This is the beam between hinge and rotor on a drone's folding arm. Distances run along the arm from the hinge pin.

A plug-in hinge root butts against the beam at 9 mm. The motor pod clamps on a 28 mm round from 328 to 364 mm, and the rotor's axis is at 400 mm. A locking sleeve slides along the same 28 mm round; when locked, it supports the arm up to 64 mm.

These need holes:
- level 4 mm posts right through, at 55 and 185 mm
- a 4 mm peg at 30 mm and an M3 screw at 238 mm, both from the pin's side
- an M3 screw at 340 mm, from above, which sets the rotor upright

Left and right arms are mirror images, and we want one spare for both. A cable plug of 11.6 x 5.3 mm must pass inside, beside the posts. The rotor lifts 50 N at most. Spray reaches everything. Quantity: 4,000 a year; cost matters more than the last few grams.

Cost points to stock aluminium tube, sawn and drilled, rather than carbon. I take 28 x 1 mm in 6061-T6, 355 mm long, from 9 to 364 mm, so it fills the pod's clamp.

The highest stress is near the end of the sleeve. At the post hole at 55 mm, 50 N x 345 mm = 17 N m; over a section modulus of 553 mm³ that is 31 MPa. The post holes are level, so they lie on the neutral axis and cost little strength. The 26 mm bore leaves 11 mm above a post, the hinge root's bore 8 mm, and the plug passes.

All holes are drilled in one jig. The pod's screw hole is then square to the hinge, which sets the rotor upright without adjustment. That hole goes through both walls, so the tube can be turned over and serves left and right arms. Peg and clip holes pierce one wall only. Posts and peg have 4.1 mm holes, M3 screws 3.1 mm. The tube is anodised against the spray.

The model, in OpenSCAD:

```openscad
// Arm tube. All its holes are drilled in one jig, so those for the screws of pod and clip set them square to the hinge. It fits either way up.

$fn = 96;

ARM_L = 400;  // hinge to rotor
M3_CLOSE = 3.1;
TUBE_D = 28;
TUBE_WALL = 1;
TUBE_FROM = 9;
TUBE_L = 355;
CROSS_POSTS = [55, 185];  // the first pins the root, the second parks the sleeve
CROSS_POST_D = 4;
PEG_X = 30;  // clocks the half thread, glued on the tube, on which the sleeve screws
PEG_D = 4;
CLIP_X = 238;
LOCATOR_X = -60;
eps = 0.01;

module tube() {
    difference() {
        translate([TUBE_FROM, 0, 0])
            rotate([90, 0, 90])
                linear_extrude(TUBE_L)
                    difference() {
                        circle(d = TUBE_D);
                        circle(r = TUBE_D / 2 - TUBE_WALL);
                    }
        for (x = CROSS_POSTS)
            translate([x, 0, 0])
                rotate([90, 0, 0])
                    cylinder(h = TUBE_D + 2 * eps, r = CROSS_POST_D / 2 + 0.05, center = true);
        translate([PEG_X, 0, 0])
            rotate([90, 0, 0])
                cylinder(h = TUBE_D, r = PEG_D / 2 + 0.05);
        translate([CLIP_X, 0, 0])
            rotate([90, 0, 0])
                cylinder(h = TUBE_D, d = M3_CLOSE);
        translate([ARM_L + LOCATOR_X, 0, 0])
            cylinder(h = TUBE_D + 2 * eps, d = M3_CLOSE, center = true);
    }
}

tube();
```
